On a flat plateau of a mower's sealed chassis lid, this housing carries the controls in sun and rain and keeps their circuit board dry; 60,000 are needed a year. With the jog wheel's axis as datum and the plateau 16 mm below it, a 2.5 mm window panel up to 112 mm wide, from 112 mm ahead to 34 mm behind, has its face at zero height over a 69 x 50 mm display 79.5 mm ahead, a 34 x 11 mm start key 36 mm ahead and a 12 mm encoder at zero; a stop button lies 43 to 82 mm behind, on four 6.9 mm posts 28 mm aside and 53 and 72 mm behind, and is read by its magnet 62.5 mm behind. The board's face lies 6 mm above the plateau, screws of 2.9 mm come up through the lid, the gasket there is 1 mm thick when squeezed, and the body floats 8 mm every way, 20 mm above the plateau, round an opening up to 135 mm wide.

The stop button needs open holes for its posts, and the board must stay dry, so one box can't serve both. I put a box within a box. The outer shell, with 2.5 mm walls, gives the shape. An inner wall encloses the board and stands on the gasket.

This inner room has a narrow tongue that runs back under the stop button, between its posts. The sensor there reads the magnet through the closed top. The posts' holes lie outside the tongue, so the inner wall and its gasket keep rain that enters them from the board. This water needs a drain, as the outer shell's foot lies on the plateau: behind a closed foot it would stand against the gasket, and in frost its ice could jam the stop button. So the foot of the shell's tail wall has two notches 6 mm wide and 3 mm high, 30 mm to each side of the middle; the plateau falls toward them by 6 degrees.

The window lies in a bed 1.1 mm deep and is bonded over the openings for display, key and encoder. The shell is about 150 mm wide, more than the body's opening, so little gap shows when the body floats.

Six bosses take the lid's screws from below, and four shorter ones the board's. ASA keeps its colour in sunlight. Walls and bosses all point down, so a two-plate mould makes it.

The model, in build123d:

```python
"""Console."""

import math
from build123d import *

DRAFT = 0.0175  # 1 degree, as a slope
SEAM = 0.4  # gap round the window in its bed
BIG_PILOT = 3.3
BIG_BOSS = 8.6
SMALL_PILOT = 2.3
SMALL_BOSS = 6
BOARD_PILOT = 1.7
BOARD_BOSS = 4.6
BOARD_PILOT_DEEP = 5.6
CONSOLE = [(0, -125, 400), (61, -123, 14), (75, 9, 60), (59, 100, 14), (0, 102, 400)]
WINDOW = [(0, -112), (39, -112, 12), (57, 8, 14), (32, 34, 8), (0, 34)]
CONSOLE_TOP, CONSOLE_WALL, CONSOLE_FOOT, WINDOW_THICK = -1.5, 2.5, -16, 2.5
KEY_AT = -36
DISPLAY_AT = -79.5
GASKET_THICK = 1


def whole(half):
    """A symmetric outline from its left half."""
    return [*half, *((-p[0], *p[1:]) for p in half[::-1] if p[0])]


def pairs(places):
    """Places on the left, and their mirror images."""
    return [(side * p[0], *p[1:]) for p in places for side in (1, -1)]


def oblong(x0, y0, x1, y1, radius=0):
    return [(x0, y0, radius), (x1, y0, radius), (x1, y1, radius), (x0, y1, radius)]


def turns(corners):
    """For each corner: its place, the ways into and out of it, and the angle between them."""
    spots = [Vector(p[0], p[1]) for p in corners]
    ways = [(b - a).normalized() for a, b in zip(spots, spots[1:] + spots[:1])]
    return [(spot, into, out, math.atan2(into.cross(out).Z, into.dot(out))) for spot, into, out in zip(spots, ways[-1:] + ways, ways)]


def grown(corners, grow):
    """The corners (x, y, radius) of an outline, moved outward by grow."""
    bends, moved = turns(corners), []
    hand = math.copysign(1, sum(bend for *_, bend in bends))
    for corner, (spot, into, out, bend) in zip(corners, bends):
        spot += (into + out).normalized().cross(Vector(0, 0, 1)) * (grow * hand / math.cos(bend / 2))
        if abs(bend) > 1e-4:
            moved.append((spot.X, spot.Y, max(corner[2] + grow * hand * math.copysign(1, bend), 0.3) if len(corner) > 2 and corner[2] else 0))
    return moved


def outline(corners, grow=0.0):
    """A sketch from corners (x, y) or (x, y, radius), moved outward by grow."""
    corners, marks, edges = grown(corners, grow), [], []
    for (*_, radius), (spot, into, out, bend) in zip(corners, turns(corners)):
        reach, inward = radius * math.tan(abs(bend) / 2), (out - into).normalized()
        marks.append((spot - into * reach, spot + inward * radius * (1 / math.cos(bend / 2) - 1), spot + out * reach) if radius else (spot,))
    for mark, following in zip(marks, marks[1:] + marks[:1]):
        edges += [Edge.make_three_point_arc(*mark)] if len(mark) > 1 else []
        edges.append(Edge.make_line(mark[-1], following[0]))
    return Face(Wire(edges))


def prism(corners, low, high, grow=0.0, plane=Plane.XY):
    return Solid.extrude(plane.offset(low) * outline(corners, grow), plane.z_dir * (high - low))


def stepped(corners, *levels, plane=Plane.XY):
    """An outline lofted straight through levels (height, grow): drafted walls, steps and chamfers. Between sharp corners the sides are planes."""
    if any(radius for *_, radius in grown(corners, 0)):
        return Solid.make_loft([(plane.offset(z) * outline(corners, grow)).outer_wire() for z, grow in levels], ruled=True)
    rings = [[plane.from_local_coords((x, y, z)) for x, y, _ in grown(corners, grow)] for z, grow in levels]
    sides = [(low[k - 1], low[k], high[k], high[k - 1]) for low, high in zip(rings, rings[1:]) for k in range(len(low))]
    return Solid(Shell([Face(Wire.make_polygon(face)) for face in (rings[0], *sides, rings[-1])]))


def drafted(corners, root, tip, grow=0.0, slope=DRAFT, plane=Plane.XY):
    """A prism that narrows from its root to its tip."""
    return stepped(corners, (root, grow), (tip, grow - slope * abs(tip - root)), plane=plane)


def turned(*profile):
    """A half section (r, z) or (r, z, radius), revolved about z."""
    return Solid.revolve(Plane.XZ * outline(profile), 360, Axis.Z)


def peg(d, root, tip, slope=DRAFT):
    """A round boss or cored hole, d across at its root."""
    return turned((0, root), (d / 2, root), (d / 2 - slope * abs(tip - root), tip), (0, tip))


def inside_corners(part, *levels):
    """The edges where walls, ribs and bosses rise from the level faces at these heights."""
    floors = [face for face in part.faces().filter_by(Plane.XY) if any(abs(face.center().Z - z) < 0.001 for z in levels)]
    ups = {edge: floor.normal_at() for floor in floors for edge in floor.edges()}
    return [edge for wall in part.faces() for edge in wall.edges() if edge in ups and (wall.center() - edge @ 0.5).dot(ups[edge]) > 0.01 and abs(wall.normal_at(edge @ 0.5).Z) < 0.9]


def screw_boss(root, tip, d=BIG_BOSS):
    return peg(d + 2 * DRAFT * abs(root - tip), root, tip)


def pilot(mouth, depth, d=BIG_PILOT):
    """A cored hole for a thread-forming screw; depth is signed."""
    return peg(d + 0.1, mouth, mouth + depth, DRAFT / 2)


CONSOLE_UNDER = CONSOLE_TOP - CONSOLE_WALL
CONSOLE_CORNER = 1  # the radius at the roots of its walls and bosses
CONSOLE_ROOM = [(0, -117), (53, -117, 10), (66, 8, 30), (60, 40, 8), (16, 40, 3), (16, 70, 4), (0, 70)]  # the sealed room
CONSOLE_SCREWS = [(47, -108), (55, -35), (53, 30)]
CONSOLE_BOARD_SCREWS = [(35, -46), (35, 20)]
CONSOLE_BOARD_TOP = -10
STOP_GUIDES = [(28, 53), (28, 72)]
STOP_HOLE = 7.4
DRAINS, DRAIN_WIDE, DRAIN_HIGH = [(30, 100)], 6, 3  # notches in the foot of the tail wall
WINDOW_SEAT = -WINDOW_THICK - 0.1

with BuildPart() as console:
    add(drafted(whole(CONSOLE), CONSOLE_FOOT, CONSOLE_TOP))
    add(drafted(whole(CONSOLE), CONSOLE_FOOT - 1, CONSOLE_UNDER, -CONSOLE_WALL), mode=Mode.SUBTRACT)
    add(drafted(whole(CONSOLE_ROOM), CONSOLE_UNDER + 0.5, CONSOLE_FOOT + GASKET_THICK, 1.1) - drafted(whole(CONSOLE_ROOM), CONSOLE_UNDER + 1, CONSOLE_FOOT - 1, -1.1, -DRAFT))
    add([Pos(x, y) * screw_boss(CONSOLE_UNDER + 0.5, CONSOLE_FOOT, SMALL_BOSS) for x, y in pairs(CONSOLE_SCREWS)])
    add([Pos(x, y) * screw_boss(CONSOLE_UNDER + 0.5, CONSOLE_BOARD_TOP, BOARD_BOSS) for x, y in pairs(CONSOLE_BOARD_SCREWS)])
    fillet(inside_corners(console.part, CONSOLE_UNDER), CONSOLE_CORNER)
    add([Pos(x, y) * pilot(CONSOLE_FOOT, 12, SMALL_PILOT) for x, y in pairs(CONSOLE_SCREWS)], mode=Mode.SUBTRACT)
    add([Pos(x, y) * pilot(CONSOLE_BOARD_TOP, BOARD_PILOT_DEEP, BOARD_PILOT) for x, y in pairs(CONSOLE_BOARD_SCREWS)], mode=Mode.SUBTRACT)
    # the window's bed, with openings for display, key and encoder
    add(prism(whole(WINDOW), WINDOW_SEAT, 1, SEAM), mode=Mode.SUBTRACT)
    add([prism(oblong(-36, DISPLAY_AT - 26.5, 36, DISPLAY_AT + 26.5, 1), -6, 0), prism(oblong(-21, KEY_AT - 9, 21, KEY_AT + 9, 2), -6, 0), peg(30, -6, 0, 0)], mode=Mode.SUBTRACT)
    with Locations(*[(x, y, CONSOLE_TOP) for x, y in pairs(STOP_GUIDES)]):
        Hole(STOP_HOLE / 2, CONSOLE_WALL)
    # drains for the rain that enters the posts' holes
    add([Pos(x, y) * drafted(oblong(-DRAIN_WIDE / 2, -5, DRAIN_WIDE / 2, 5), CONSOLE_FOOT - 1, CONSOLE_FOOT + DRAIN_HIGH) for x, y in pairs(DRAINS)], mode=Mode.SUBTRACT)

result = console.part
```
